To clamp a hose, the operator turns a 16 mm stainless screw by a cross handle, and this is the handle's bar. It passes through a reamed 7 mm hole across the screw and must stay centred there without working loose. Each end carries a bought ball knob, 16 mm in diameter, with an M4 thread 7.5 mm deep and a flat seat. The last turns take about 3.5 N m, applied with both hands or with one and then the other. Where the bar swings, nothing else comes within 70 mm of the screw's axis. Gloves, water and dirt are normal. One is needed for each of 25 machines a year.

At 3.5 N m the bar's length decides how hard the operator pushes. I make the plain part 68 mm long, which puts the knobs' centres 82 mm apart, so each of two hands gives about 43 N, and one hand alone 85 N. The knobs' outer ends sweep a radius of 49 mm, well inside the free space.

The bar is bright 304, with an M4 thread turned on each end. A press fit in the 7 mm hole would be too tight. If nothing yielded, 0.03 mm of interference would grip with about 330 MPa, and at a friction of 0.15 over the hole's 16 mm the push would be some 17 kN. That is about 450 MPa in the bar, while annealed 304 yields at about 205, and stainless seizes on stainless. So I have the plain part ground to 6.98 mm. It slips in, is set with 26 mm standing out on each side, and is bonded on its middle with retaining compound and activator, on clean metal. Over 350 mm² even 5 MPa hold about 1.7 kN, so it still needs no pin or screw to keep it centred.

Each thread starts behind a relief, 3 mm in diameter and 1.6 mm wide, which lets the knob seat flat on the bar's end. The relief is the weakest section: 85 N at 7 mm would give about 225 MPa there with a loose knob. The knobs must therefore be screwed tight, so that their seats lean on the shoulder and share the bending. At the screw's surface the bar itself sees about 84 MPa.

CAD program (build123d, mm):

```python
"""Tommy bar."""

from build123d import *

TOMMY_D = 7
TOMMY_L = 68


def outline(*corners):
    """A face through corners (x, y) or (x, y, radius)."""
    with BuildSketch(mode=Mode.PRIVATE) as face:
        with BuildLine():
            Polyline([c[:2] for c in corners], close=True)
        make_face()
        for c in corners:
            if len(c) > 2:
                fillet(face.vertices().sort_by_distance((*c[:2], 0))[0], c[2])
    flat = face.sketch.face()
    return flat if flat.normal_at().Z > 0 else -flat


def half_section(*corners):
    """The (radius, z) section of a turned piece."""
    return Plane.XZ * outline(*corners)


TOMMY_END, TOMMY_RELIEF, TOMMY_SLIP = 6.5, (3, 1.6), 0.02  # it slips into the screw's hole and is bonded there

r, end, relief = TOMMY_D / 2 - TOMMY_SLIP / 2, TOMMY_L / 2, TOMMY_RELIEF[0] / 2
half = [(r, end - 0.3), (r - 0.3, end), (relief, end), (relief, end + TOMMY_RELIEF[1]), (2, end + TOMMY_RELIEF[1]), (2, end + TOMMY_END - 0.4), (1.6, end + TOMMY_END), (0, end + TOMMY_END)]
with BuildPart() as bar:
    revolve(half_section(*[(x, -z) for x, z in half[::-1]], *half), Axis.Z)

result = bar.part
```
